We need a part for a cam clamp that holds a robot arm on its bench. The clamp's lever is 13 mm high and ends in a round cam 15 mm across. Your part is the lever's pivot, on an axis parallel to the cam's and 0.8 mm off its centre. The lever will be bored to suit you. An M5 bolt enters square to that axis at mid-height, through a slot 5.5 mm wide in the cam, and pulls with 1 kN.

The lever turns 100° about your part each time the arm is taken off. The pocket round the lever is 13.6 mm high, with a floor and a roof. Turning the bolt must adjust the clamping force. Dry indoor use; 600 a year.

A plain cylinder with a tapped cross hole does both jobs: pivot and nut. I turn it from stainless steel 303, which cuts cleanly and runs against the lever without rusting.

The diameter is a balance. At 10 mm nominal the cam keeps 7.5 − 5 − 0.8 = 1.7 mm of wall at its thinnest; at 12 mm it would keep 0.7. The barrel itself keeps 2.5 mm beside the M5 thread. Turned to 9.95 mm, it runs freely in a 10 mm bore.

The thread goes right through, so it offers the bolt up to 10 mm of engagement, and the bolt can be screwed further in to adjust the clamp. Bent across the slot by 1 kN, the section beside the thread sees about 50 MPa.

The length is 13.5 mm. In a pocket of 13.6 the barrel can't slide out of the lever, so it needs no clip. Both ends have a 0.2 mm chamfer.

The part in CadQuery (millimetres):

```python
"""Cam barrel."""

import cadquery as cq

BARREL_D = 10
LEVER_H = 13

half = LEVER_H / 2 + 0.25

barrel = (
    cq.Workplane("XY")
    .circle((BARREL_D - 0.05) / 2)
    .extrude(half, both=True)
    .faces("<Z or >Z")
    .edges()
    .chamfer(0.2)
)
rod = cq.Workplane("XZ").circle(5 / 2).extrude(BARREL_D, both=True)

result = barrel.cut(rod)
```
